The loaded run of a chip conveyor's belt needs a rail along each casing wall for its edge rollers, which are 19.05 mm in diameter and cover 264.5 to 274.2 from the centre plane, while the wall's inner face is at 293.5. With x from the casing's front and heights from its underside, the rollers' centres fall from 115.4 at the head shaft, x = 285, to 105.5 at the tail axle, x = 2,690; the head shaft stands at height 69, can move in to x = 305, and carries sprockets of 53 tip radius in line with the rollers. Cross ties between the two rails have their tops at height 88, the load is 0.39 N/mm where chips lie deepest, coolant wets everything, and 400 rails are needed a year.

Rolled equal angle, 30 x 30 x 3 in S235, already has the two faces this job needs: one leg to run on and one to weld to the wall. It only has to be sawn to length.

The level leg reaches 30 from the wall, 1 past the inner edge of the rollers. The load acts 21 from the upright leg, so the bending stress there is 0.39 x 21 / (3² / 6) = 5.5 MPa, and 3 of thickness is ample.

The upright leg hangs 30 down the wall. It reaches below the tops of the cross ties, which gives their ends a face to be welded to.

The length is 2,275, which ends the track 65 short of each shaft. With the head shaft fully in, the sprocket's teeth come to x = 346 at the level leg's underside, 4 clear of the track's end at 350. The section is the same about both legs, so one piece fits either wall.

The model, in build123d:

```python
"""Upper track, as it lies on the +y wall. x starts at its head end, and its heel, the top corner at the wall, lies on the x axis."""

from build123d import *

ANGLE = 30
ANGLE_T = 3
TRACK_CLEAR = 65
PITCH, HEAD_TEETH = 31.75, 9
SLATS = 160
TAIL_PITCHES = 8
RUN = (SLATS - (HEAD_TEETH + TAIL_PITCHES) / 2) / 2  # pitches in each straight run
TRACK_L = RUN * PITCH - 2 * TRACK_CLEAR


def angle_section():
    """Equal angle with its heel at the origin and its legs along -x and -y."""
    with BuildSketch() as section:
        Rectangle(ANGLE, ANGLE_T, align=Align.MAX)
        Rectangle(ANGLE_T, ANGLE, align=Align.MAX)
    return section.sketch


with BuildPart() as track:
    extrude(Plane.YZ * angle_section(), TRACK_L)

result = track.part
```
